The stator carries the windings of a two-phase stepper motor with 200 steps a revolution, and its outside is the motor's outer wall. Measure from the axis and the rear end face.

- Rotor: 47.8 mm across, 50 teeth, from 3.5 to 91.5 mm.
- End covers: they clamp on both end faces, 95 mm apart, with 47.98 mm spigots that enter 2 mm.
- Four M4 screws pass through at (24.5, 37) and its quarter turns, seen from the front.
- Frame: 86 mm square. M6 bolts on a 69.6 mm square, with 12 mm washers, must be reached from behind along its corners.
- Windings: eight coils, each needing 55 mm² on either side inside a 0.3 mm lining. A 2.4 mm needle winds them in place.

The reaction is 12 N m. The field alternates at up to 833 Hz, and the detent without current should be small. We need 30,000 a year.

An alternating field would drive eddy currents through solid steel, so the stator is a stack of 0.5 mm stampings in M400-50A. Every sheet has the same section.

Eight poles, 12 mm wide, stand 45° apart, a quarter tooth out of step with a 50-tooth rotor. Each has six teeth at 7.1°; a pitch under the rotor's 7.2° cuts the detent. The gaps between them are 1.95 mm wide and 1.2 mm deep. Their flanks lean 25°, so the teeth widen toward the root.

The slots reach from 26.5 to 37.5 mm off the axis, which leaves a yoke of about 5.5 mm. Their 3 mm mouths pass the needle.

The corner recesses leave walls 6.3 mm from each bolt's centre, clear of the 6 mm washer radius. Two grooves a side, 0.4 mm deep, take the weld seams. The bore is honed to 48 mm, because it centres both covers as well as facing the rotor.

The model, in FreeCAD:

```python
"""Stator."""

import math
import FreeCAD as App
import Part
from FreeCAD import Vector

SIDE = 86
FLAT = 57  # between the corner recesses
LOBE_R, RECESS_R = 3, 6
STACK_L = 95
TIE_AT = (24.5, 37)  # one tie screw to a side
TIE_HOLE = 4.5
SEAM_PITCH, SEAM_R, SEAM_DEPTH = 33, 2, 0.4  # grooves that take the welds, without their beads
POLES, POLE_W = 8, 12
BORE, SHOE, YOKE = 48, 26.5, 37.5  # shoe and yoke bound the slots, from the axis
SLOT_R, MOUTH = 1, 3  # the winding needle, 2.4 across, runs in a lane as wide as the mouth
POLE_TEETH, POLE_PITCH, POLE_GAP = 6, 7.1, 1.95  # a pitch under the rotor's 7.2 cuts the detent
TOOTH_DEPTH, TOOTH_FLANK, TOOTH_ROOT_R = 1.2, 25, 0.3  # stator and rotor teeth widen toward their roots


def slope(degrees):
    return math.tan(math.radians(degrees))


def prism(points):
    """A closed polygon, extruded over the length of the stack."""
    return Part.Face(Part.makePolygon(points + points[:1])).extrude(Vector(0, 0, STACK_L))


def upright(shape):
    """The edges that run along the stack."""
    return [e for e in shape.Edges if e.BoundBox.ZLength > STACK_L / 2]


def turned(shape, angle):
    return shape.rotated(Vector(0, 0, 0), Vector(0, 0, 1), angle)


def tie_places(hand=1):
    """The four tie screws as seen from the front, or with hand -1 from the rear."""
    first = Vector(TIE_AT[0], hand * TIE_AT[1], 0)
    return [App.Rotation(Vector(0, 0, 1), 90 * k).multVec(first) for k in range(4)]


def outline(side=SIDE):
    """The square frame with its four recessed corners."""
    wide = Part.makeBox(side, FLAT, STACK_L, Vector(-side / 2, -FLAT / 2, 0))
    tall = Part.makeBox(FLAT, side, STACK_L, Vector(-FLAT / 2, -side / 2, 0))
    wide = wide.makeFillet(LOBE_R, upright(wide))
    tall = tall.makeFillet(LOBE_R, upright(tall))
    frame = wide.fuse(tall).removeSplitter()
    recesses = [e for e in upright(frame) if math.hypot(e.CenterOfMass.x, e.CenterOfMass.y) < side / 2]
    return frame.makeFillet(RECESS_R, recesses)


def octagon(apothem):
    radius = apothem / math.cos(math.pi / POLES)
    angles = [math.pi / POLES * (2 * k + 1) for k in range(POLES)]
    return prism([Vector(radius * math.cos(a), radius * math.sin(a), 0) for a in angles])


def slots(inset=0):
    """The eight winding slots between shoes, poles and yoke."""
    width = POLE_W + 2 * inset
    pole = Part.makeBox(SHOE, width, STACK_L, Vector(SHOE / 2, -width / 2, 0))
    room = octagon(YOKE - inset).cut(octagon(SHOE + inset))
    room = room.cut([turned(pole, 360 / POLES * k) for k in range(POLES)])
    return [slot.makeFillet(SLOT_R - inset, upright(slot)) for slot in room.Solids]


def tooth_gap(width):
    """The gap between two teeth. It has this width at their tips, at x = 0, and narrows along x."""
    wide = width / 2 + TOOTH_DEPTH * slope(TOOTH_FLANK)
    narrow = width / 2 - TOOTH_DEPTH * slope(TOOTH_FLANK)
    gap = prism([
        Vector(-TOOTH_DEPTH, -wide, 0),
        Vector(TOOTH_DEPTH, -narrow, 0),
        Vector(TOOTH_DEPTH, narrow, 0),
        Vector(-TOOTH_DEPTH, wide, 0),
    ])
    return gap.makeFillet(TOOTH_ROOT_R, [e for e in upright(gap) if e.CenterOfMass.x > 0])


cuts = slots()
cuts.append(Part.makeCylinder(BORE / 2, STACK_L))

mouth_l = 2 * (SHOE - BORE / 2) + MOUTH
mouth = Part.makeBox(mouth_l, MOUTH, STACK_L, Vector(SHOE - mouth_l / 2, -MOUTH / 2, 0))
gap = tooth_gap(POLE_GAP).translated(Vector(BORE / 2, 0, 0))
for pole in range(POLES):
    cuts.append(turned(mouth, 360 / POLES * pole + 180 / POLES))
    first = 360 / POLES * pole - POLE_PITCH * (POLE_TEETH - 2) / 2
    for k in range(POLE_TEETH - 1):
        cuts.append(turned(gap, first + POLE_PITCH * k))

for place in tie_places():
    cuts.append(Part.makeCylinder(TIE_HOLE / 2, STACK_L, place))

for y in (-SEAM_PITCH / 2, SEAM_PITCH / 2):
    seam = Part.makeCylinder(SEAM_R, STACK_L, Vector(SIDE / 2 + SEAM_R - SEAM_DEPTH, y, 0))
    cuts += [turned(seam, 90 * k) for k in range(4)]

stator = outline().cut(cuts).removeSplitter()

result = stator
Part.show(result)
```
